Under the hollow of a patient's knee, a padded thigh rest must follow a calf sling without a gap that could pinch skin. This piece joins the two.
- The sling's edge is flat over 185 mm in the middle, and the pad is 224 mm wide. Both have sewable fabric on the underside.
- With the knee almost straight, the pad slopes 11° more steeply than the sling. It must be free to swing through about 170°.
- The leg rests on the pad with 100 N, and the pad slides on a steel plate, so friction pulls at the joint.
- It touches clothing and skin, and is washed together with the sling and pad.
- One per machine, 300 a year.

A strip of cloth is hinge and cover in one, with no pin or hard edge under the knee. It is the parts list's leather, a vinyl on a knitted backing, 1 mm thick, cut flat and sewn to the undersides.

The strip is 180 mm wide, just inside the sling's flat part, so the fold stays straight. Along the leg it measures 38 mm. Of that, 15 mm at each end lie under the sling and the pad for the seams, and about 8 mm between them stay free to fold. A wider free strip would let the pad wander, and with none the two thick edges would jam as the knee straightens and the pad tips up toward the sling.

Even at a friction coefficient of 0.5 the pull is 50 N, or 0.3 N per millimetre of seam.

The part in CadQuery (millimetres):

```python
"""Gusset. Sewn under the edges of sling and pad."""

from math import cos, radians, sin, tan
import cadquery as cq

CALF_ANGLE = 8
SKIN = 1
THIGH_PAD_ANGLE = 19
GUSSET_W = 180
GUSSET_GAP = 4
GUSSET_LAP = 15
GUSSET_R = 10

GUSSET_FOLD = THIGH_PAD_ANGLE - CALF_ANGLE
GUSSET_FLAT = GUSSET_GAP + GUSSET_LAP - (GUSSET_R + SKIN / 2) * tan(radians(GUSSET_FOLD / 2))

# across and down, per unit of radius, from one end of the bend to the other
across = sin(radians(GUSSET_FOLD))
down = 1 - cos(radians(GUSSET_FOLD))
outer_r = GUSSET_R + SKIN / 2
inner_r = GUSSET_R - SKIN / 2

gusset = (
    cq.Workplane("XZ")
    .moveTo(-GUSSET_GAP - GUSSET_LAP, 0)
    .hLine(GUSSET_FLAT)
    .tangentArcPoint((outer_r * across, -outer_r * down))
    .polarLine(GUSSET_FLAT, -GUSSET_FOLD)
    .polarLine(SKIN, -GUSSET_FOLD - 90)
    .polarLine(GUSSET_FLAT, 180 - GUSSET_FOLD)
    .tangentArcPoint((-inner_r * across, inner_r * down))
    .hLine(-GUSSET_FLAT)
    .close()
    .extrude(GUSSET_W / 2, both=True)
)

result = gusset
```
